Two curved side pieces of a toy car's bodywork are joined across the car by this rod, which a child pushes in and pulls out by hand. The side pieces are 5 mm thick and have 4 mm through holes, which a 0.3 mm bevel widens to 4.6 mm at both faces; measured from the car's middle plane, their inner faces must stand at 21.1 mm on each side, which leaves 0.1 mm beside the 42 mm body between them, and nothing may stand proud of their outer faces at 26.1 mm. The bodywork weighs about 10 g and carries no driving load, but a child may lift the 105 g car by it; 400,000 rods are needed a year.

The rod's main task is to set a distance, so it has a shoulder at each end: a 5 mm body, 42.2 mm long, that can't enter the 4 mm holes and bears on the flat face round their 4.6 mm mouths. A 4.5 mm body would sink 0.05 mm into each mouth, so the side pieces would stand at 21.05 mm, not 21.1 mm, and half of the 0.1 mm beside the car's body would be lost.

Beyond each shoulder a 3.9 mm land runs 3.7 mm into the hole. A moulded pin can't be held closely enough to grip a moulded hole by its diameter alone. Four thin ribs therefore stand out to 4.2 mm and crush as the rod goes in. Between them the land stays free, so a child's push is enough. A hexagon tip, 3 mm across flats and chamfered, finds the hole, and ends 0.1 mm below the outer face.

It is injection moulded in ABS, lying in the parting and gated on one end, so it needs no slides. Five rings, 0.15 mm deep, mark the body.

CAD program (build123d, mm):

```python
"""Arch rod."""

from build123d import *

HOLE = 4
TIP_AF = 3
ROD_D, RING_STEP = 5, 7  # the body bears on the flat face round a hole's 4.6 mm mouth
LEAD_IN = 0.3
GRIP, SLIP = 0.2, 0.1  # a push fit grips by crush ribs, which still spring when flattened, and is free between them; both on the diameter
RIB_RAMP = 0.4
TORSO_Y = 21
ARCH_T = 5
ARCH_Y = TORSO_Y + 0.1 + ARCH_T / 2


def outline(*points):
    return Face(Wire.make_polygon(points))


def hexagon(across_flats):
    with BuildSketch() as section:
        RegularPolygon(across_flats / 2, 6, major_radius=False)
    return section.face()


def turned(*points):
    """A solid of revolution about z from (radius, z) points."""
    return Solid.revolve(Plane.XZ * outline(*points), 360, Axis.Z)


def ribs(hole, start, end):
    """Four sharp crush ribs for a pin along z, with a ramp at each end."""
    core, crest = (hole - SLIP) / 2 - 0.05, (hole + GRIP) / 2
    with BuildPart() as four:
        with BuildSketch(Plane.XY.offset(start)):
            RegularPolygon(crest + 0.02, 4)
        extrude(amount=end - start)
        add(turned((0, start), (core, start), (crest, start + RIB_RAMP), (crest, end - RIB_RAMP), (core, end), (0, end)), mode=Mode.INTERSECT)
    return four.part


def hex_tip(length):
    """A hexagon end along +z with a lead-in."""
    with BuildPart() as tip:
        extrude(hexagon(TIP_AF), length)
        chamfer(tip.edges().group_by(Axis.Z)[-1], LEAD_IN)
    return tip.part


def rings(start, end):
    """The (radius, z) points of a round rod's body with its shallow rings."""
    r, count = ROD_D / 2, round((end - start) / RING_STEP)
    marks = [start + (end - start) * k / count for k in range(1, count)]
    return [(r, start), *[p for z in marks for p in ((r, z - 0.3), (r - 0.15, z), (r, z + 0.3))], (r, end)]


shoulder, land = ARCH_Y - ARCH_T / 2, ARCH_Y + ARCH_T / 2 - 1.3
r = (HOLE - SLIP) / 2
with BuildPart() as rod:
    add(turned((0, -land), (r - 0.2, -land), (r, 0.2 - land), (r, -shoulder), *rings(-shoulder, shoulder), (r, shoulder), (r, land - 0.2), (r - 0.2, land), (0, land)))
    with Locations(Rot(0, 0, 0), Rot(180, 0, 0)):
        add(ribs(HOLE, shoulder + LEAD_IN, land - LEAD_IN))
        add(Pos(0, 0, land) * hex_tip(1.2))

result = rod.part
```
